This is the side plate of the dolly's driven bogie. It holds one end of both wheel axles and also carries the drive motor's bracket.

Datum: midway between the axles, on the plate's inner face; z is up. The 12 mm axles lie at x ±52 and run in 6901 bearings (12 × 24 × 6), flush with the inner face. A pivot block lies against that face from z 42 to 88, with M5 threads at x ±21, z 50 and 80, and 6 mm dowels at x ±21, z 65, standing out 7 mm. The bracket bears on the outer face; its M5 threads are nominally at x ±40 and ±52, z 77. To tension two belts it must move 5 mm up or down, and about 1 mm sideways to even them out.

Pulleys and belts run 10 mm from the inner face. Wheel load is up to 190 N on this plate. One per dolly, 60 a year.

Bearings, dowels and motor all meet in this plate, so accuracy matters more than strength. The outline is laser-cut from 8 mm 6061, which leaves 2 mm behind each 6 mm bearing as a shoulder and 2 mm of air to the pulleys.

Both bearing seats, 23.98 mm, and both dowel holes, 6.02 mm, are then machined in one set-up, so the axles keep their place relative to the block. The dowels slip in, and the plate can be taken off again.

Toward the top the plate stays wide, about 122 mm near its upper edge, for the bracket's four screws. Their slots are 15 mm high and 7 wide: an M5 screw gets 5 mm up or down and 1 mm either way across.

The screws into the block are countersunk, since the belts pass close outside. A rounded window of 60 × 42 mm between the axles saves about 50 g and stays 10 mm clear of the bearing bores.

The part in build123d (millimetres):

```python
"""Motor cheek, drawn lying flat: y is the brief's z (up), and z runs outward from the inner face at z = 0."""

from math import cos, radians, sin
from build123d import *

UP = (0, 0, 1)
DOWN = (0, 0, -1)
RIGHT = (1, 0, 0)
SIDES = (-1, 1)
CUT = Mode.SUBTRACT
LEAD_IN = 0.5
CLEARANCE = {3: 3.4, 4: 4.5, 5: 5.5, 6: 6.6, 8: 9, 10: 11}
WHEEL_X = 52
BLOCK_L = 56
BLOCK_Z = 42
BLOCK_H = 46
BLOCK_TOP = BLOCK_Z + BLOCK_H
CHEEK_T, CHEEK_R = 8, 19
CHEEK_SCREW_X = 21
CHEEK_SCREW_XY = [(s * CHEEK_SCREW_X, z) for s in SIDES for z in (BLOCK_Z + 8, BLOCK_TOP - 8)]
DOWEL_SLIP = 6.02
DOWEL_XY = [(s * CHEEK_SCREW_X, BLOCK_Z + BLOCK_H / 2) for s in SIDES]
BEARINGS = {"6001": (12, 28, 8, 17.1), "6901": (12, 24, 6, 15.8)}  # bore, outside, width, inner ring
SEATS = {size: round(sizes[1] - 0.02, 2) for size, sizes in BEARINGS.items()}  # N7
TETHER_XY = (-10, 33)
BRACKET_HALF = 58
BRACKET_SCREW_Z = 77
BRACKET_SCREW_XS = (-52, -40, 40, 52)
TAKE_UP = 5


def spot(point, normal=UP):
    """A place on a face: z out of the face, and y upward if the face stands."""
    across = RIGHT if abs(normal[2]) > 0.99 else Vector(UP).cross(Vector(normal))
    return Location(Plane(point, x_dir=across, z_dir=normal))


def spots(points, z=0, normal=UP):
    return [spot((x, y, z), normal) for x, y in points]


def shifted(points, by):
    return [(x + by[0], y + by[1]) for x, y in points]


def drill(places, d, depth):
    with Locations(*places):
        Cylinder(d / 2, depth, align=(Align.CENTER, Align.CENTER, Align.MAX), mode=CUT)


def cone(places, mouth, d):
    with Locations(*places):
        Cone(d / 2, mouth / 2, (mouth - d) / 2, align=(Align.CENTER, Align.CENTER, Align.MAX), mode=CUT)


def countersink(places, m, depth):
    drill(places, CLEARANCE[m], depth)
    cone(places, 2.24 * m, CLEARANCE[m])


def seat(places, d, depth):
    """A bore that fits, with its lead-in."""
    drill(places, d, depth)
    cone(places, d + 2 * LEAD_IN, d)


def slot(places, length, width, depth):
    for place in places:
        with BuildSketch(Plane(place)) as plan:
            SlotOverall(length, width)
        extrude(plan.sketch, depth, dir=-Plane(place).z_dir, mode=CUT)


wings = True

_, outside, width, _ = BEARINGS["6901"]
axles, lean = [(s * WHEEL_X, 0) for s in SIDES], radians(25)
with BuildPart() as plate:
    with BuildSketch() as plan:
        SlotCenterToCenter(2 * WHEEL_X, 2 * CHEEK_R)
        foot, top = (WHEEL_X + CHEEK_R * cos(lean), CHEEK_R * sin(lean)), BRACKET_HALF + 3 if wings else BLOCK_L / 2 + 2
        Polygon((-foot[0], foot[1]), foot, (top, BLOCK_TOP), (-top, BLOCK_TOP), align=None)
        fillet(plan.vertices().group_by(Axis.Y)[-1], 4)
        with Locations((0, 14)):
            RectangleRounded(60, 42, 14, mode=CUT)
    extrude(amount=CHEEK_T)
    drill(spots(axles, CHEEK_T), outside - 4, CHEEK_T)
    seat(spots(axles, 0, DOWN), SEATS["6901"], width)
    seat(spots(DOWEL_XY, 0, DOWN), DOWEL_SLIP, CHEEK_T)
    countersink(spots(CHEEK_SCREW_XY, CHEEK_T), 5, CHEEK_T)
    if wings:
        # The motor rises to tension the belts, and shifts a little sideways until both are equally tight.
        slot([Pos(x, BRACKET_SCREW_Z, CHEEK_T) * Rot(0, 0, 90) for x in BRACKET_SCREW_XS], 5 + 2 * TAKE_UP, 7, CHEEK_T)
    else:
        drill(spots(shifted([TETHER_XY], (WHEEL_X, 0)), CHEEK_T), 3, CHEEK_T)

result = plate.part
```
